One scissor lift has two of these arms, so we need 1,600 a year. Each links a deck block at its upper end with a slider at its lower end and crosses its partner at mid-length. It swings between 14° and 54.5° from level.

Datum: the middle pivot, x toward the slider. The pivots are at −210, 0 and +210. At all three, a 15 mm steel journal turns in a bought flanged bush, 17 mm outside and 9 mm long with a 1 mm flange toward the robot's middle. The journals leave 11.8 mm outside the neighbour's face for flange, arm and 0.8 mm of total float.

A cross tie, 36 × 20 in section, meets the inner face at x −133; its ends have M5 threads 20 mm apart. Nothing may stand out beyond the outer face there.

With the deck jammed, the slider end sees 3.2 kN along the robot and the deck end 0.55 kN downward.

The worst bending is at the middle pivot with the lift folded: 0.55 kN × 204 mm = 112 N m. A bar 36 mm wide and 10 mm thick, less the 17 mm bore, has 1,930 mm³ there, so it bends at 58 MPa. The thrust adds at most 3,200/190 = 17 MPa there. S355 has ample reserve.

The outline is a plain slot shape, cut by laser. Flange, arm and float must add up to 11.8 mm, and plate as rolled varies too much for that. I start thicker and face both flanks to 10 mm.

The three bush seats are reamed in one set-up, which keeps both arms of a lift alike, and have a lead-in on the flange side. Two countersunk holes at x −133 ± 10 sink the tie's screws flush with the outer face.

CAD program (OpenSCAD, mm):

```openscad
// Outer arm. About its middle pivot: x along it toward the slider, z outward from its inner face.

$fn = 96;

RIGHT = 1;
LEFT = -1;
SIDES = [RIGHT, LEFT];
CLEARANCE = 5.5;  // M5
SUNK_HEAD = 11.2;  // M5, ISO 10642
LEAD_IN = 0.5;
BUSH_D = 17;
ARM_LENGTH = 420;
ARM_T = 10;
OUTER_ARM_W = 36;
OUTER_TIE = [-133, 36, 20, 10];
EPS = 0.01;

// A solid of revolution about z through the points [diameter, z].
module turned(profile) {
    rotate_extrude()
        polygon([for (p = profile) [p[0] / 2, p[1]]]);
}

// A reamed or bored seat with a lead-in, down through depth.
module seat(d, depth) {
    turned([
        [0, EPS], [d + 2 * LEAD_IN, EPS], [d + 2 * LEAD_IN, 0],
        [d, -LEAD_IN], [d, -depth - EPS], [0, -depth - EPS]
    ]);
}

module countersunk(depth) {
    turned([
        [0, EPS], [SUNK_HEAD, EPS], [SUNK_HEAD, 0],
        [CLEARANCE, (CLEARANCE - SUNK_HEAD) / 2],
        [CLEARANCE, -depth - EPS], [0, -depth - EPS]
    ]);
}

module arm() {
    difference() {
        hull()
            for (way = SIDES)
                translate([way * ARM_LENGTH / 2, 0, 0])
                    cylinder(d = OUTER_ARM_W, h = ARM_T);

        for (k = [-1, 0, 1])
            translate([k * ARM_LENGTH / 2, 0, 0])
                rotate([180, 0, 0])
                    seat(BUSH_D, ARM_T);

        for (way = SIDES)
            translate([OUTER_TIE[0] + way * OUTER_TIE[3], 0, ARM_T])
                countersunk(ARM_T);
    }
}

arm();
```
